- Last piece of a small robot arm: it joins grippers to the turning hub of the final joint.
- Datum: joint axis, Z 0 at the middle of the running gap, Z toward the tool.
- Hub: rim 49.97 mm across, front face at Z 9.5, then a 38 mm pilot up to Z 11. It has four radial M2.5 threads at Z 5.7, at 45°, 135°, 225° and 300°.
- The fixed collar behind is 58 mm across and ends at Z −0.25.
- An adhesive band, 7.2 mm wide and 0.25 mm thick, hides the radial screws flush.
- Tool side: ISO 9409-1-31.5-4-M5, with a 20 mm H7 recess and a 5 mm pin hole on the 31.5 mm circle.
- Load: 1 kg, and 2.9 N m about the axis.
- Tools are changed often, by students.
- Must end by Z 20; 2,000 a year.

Frequent tool changes wear threads and seats, so this is metal: 6061-T6, turned from bar and drilled. The 50 mm H7 socket and the 20 mm H7 recess share one axis, which centres the tool on the hub.

The flange is 58 mm across, like the collar behind it, and starts at Z 0.25 to leave a 0.5 mm running gap. It ends at Z 18. The wall under the M5 threads is 6 mm, or 7.5 turns. Tool screws may go 7 mm deep before they meet the hub's pilot.

Four countersunk M2.5 screws enter the hub radially. At 2.9 N m each carries 2.9 / (4 × 0.025) = 29 N. Because the one at 300° is out of step, the flange fits in one position only. A groove 7.4 mm wide and 0.25 mm deep takes the band, and a small nick in the rim marks zero.

CAD program (build123d, mm):

```python
"""Tool flange. Four radial screws carry its torque, and meet the hub's holes in one position only. A tool's screws may reach 7 mm below the face."""

import math
from collections import namedtuple
from build123d import *

GAP = 0.5
FLANGE_LENGTH = 18
DRAFT = 0.6
LEAN = math.tan(math.radians(DRAFT))
MARK_LENGTH = 5
MARK_DEPTH = 0.5
Thread = namedtuple("Thread", "head key clear pitch")
METRIC = {2.5: Thread(4.5, 2, 2.9, 0.45), 3: Thread(5.5, 2.5, 3.4, 0.5), 4: Thread(7, 3, 4.5, 0.7), 5: Thread(8.5, 4, 5.5, 0.8)}
Nut = namedtuple("Nut", "thread nose outside flats")
NUT_M30 = Nut(30, 32.2, 35, 33)
Crank = namedtuple("Crank", "pin web eye")  # sizes of the hub's inner end, not used here
Size = namedtuple("Size", "name radius bore race outside width land nut window flange passage screw crank ring_circle face_circle radials")
SMALL = Size("small", 29, 30, 32.4, 37, 4, 2.5, NUT_M30, 36.2, 50, 24, 2.5, Crank(8.5, 4, 15), 45, 0, (45, 135, 225, 300))  # the odd screw clocks the tool flange
HUB_FACE = 9.5
RADIAL_AT = 5.7
BAND_WIDTH = 7.2
BAND_THICK = 0.25
TOOL_CIRCLE, TOOL_THREAD, TOOL_RECESS, TOOL_RECESS_DEPTH, TOOL_PIN, TOOL_WALL = 31.5, 5, 20, 4, 5, 6
FLANGE_MARK = 1.5  # cutter of the flange's zero mark


def polar(d, angles):
    return [(d / 2 * math.cos(math.radians(a)), d / 2 * math.sin(math.radians(a))) for a in angles]


def spaced(count):
    return [(k + 0.5) * 360 / count for k in range(count)]


def pin(d, z0, z1, at=(0, 0), lean=LEAN):
    """A round of diameter d at z0 that widens toward z1."""
    plane, height = Plane((*at, z0), x_dir=(0.6, 0.8, 0), z_dir=(0, 0, z1 - z0)), abs(z1 - z0)
    return Solid.make_cone(d / 2, d / 2 + lean * height, height, plane) if lean else Solid.make_cylinder(d / 2, height, plane)


def rod(d, z0, z1, at=(0, 0)):
    return pin(d, z0, z1, at, 0)


def radial(radius, angle):
    """A place on the axis of a screw under a band; Z points outward."""
    return Rot(0, 0, angle) * Pos(radius, 0, RADIAL_AT) * Rot(0, 90, 0)


def band_groove(size):
    z0, z1 = RADIAL_AT - BAND_WIDTH / 2 - 0.1, RADIAL_AT + BAND_WIDTH / 2 + 0.1
    return rod(2 * size.radius + 4, z0, z1) - rod(2 * (size.radius - BAND_THICK), z0, z1)


FLANGE_OUTSIDE = [(SMALL.radius - 0.4, GAP / 2), (SMALL.radius, GAP / 2 + 0.4), (SMALL.radius, FLANGE_LENGTH - 1), (SMALL.radius - 1, FLANGE_LENGTH)]
SOCKET_R = SMALL.flange / 2
FLANGE_MARK_AT, FLANGE_SCREW_AT = SMALL.radius - MARK_DEPTH + FLANGE_MARK / 2, SMALL.radius - BAND_THICK - 0.2
FLANGE_SOCKET = [(SOCKET_R + 0.5, GAP / 2), (SOCKET_R, GAP / 2 + 0.5), (SOCKET_R, HUB_FACE),
                 (SOCKET_R - 2, HUB_FACE), (SOCKET_R - 2, FLANGE_LENGTH - TOOL_WALL)]
FLANGE_RECESS = [(TOOL_RECESS / 2 + 0.5, FLANGE_LENGTH), (TOOL_RECESS / 2, FLANGE_LENGTH - 0.5), (TOOL_RECESS / 2, FLANGE_LENGTH - TOOL_RECESS_DEPTH)]

head, clear = 2.24 * SMALL.screw, METRIC[SMALL.screw].clear
hole = pin(clear, (clear - head) / 2, 0.4, lean=1) + rod(clear, -5, 0)
with BuildPart() as flange:
    with BuildSketch(Plane.XZ):
        Polygon(*FLANGE_OUTSIDE, *FLANGE_RECESS, (0, FLANGE_RECESS[-1][1]), (0, FLANGE_SOCKET[-1][1]), *FLANGE_SOCKET[::-1], align=None)
    revolve(axis=Axis.Z)
    add([band_groove(SMALL), *[radial(FLANGE_SCREW_AT, a) * hole for a in SMALL.radials]], mode=Mode.SUBTRACT)
    add(rod(FLANGE_MARK, 0, MARK_LENGTH / 2, (FLANGE_MARK_AT, 0)), mode=Mode.SUBTRACT)
    with BuildSketch(Plane.XY.offset(HUB_FACE)):
        with Locations(polar(TOOL_CIRCLE, spaced(4))):
            Circle(TOOL_THREAD / 2)
        with Locations((TOOL_CIRCLE / 2, 0)):
            Circle(TOOL_PIN / 2)
    extrude(amount=FLANGE_LENGTH, mode=Mode.SUBTRACT)

result = flange.part
```
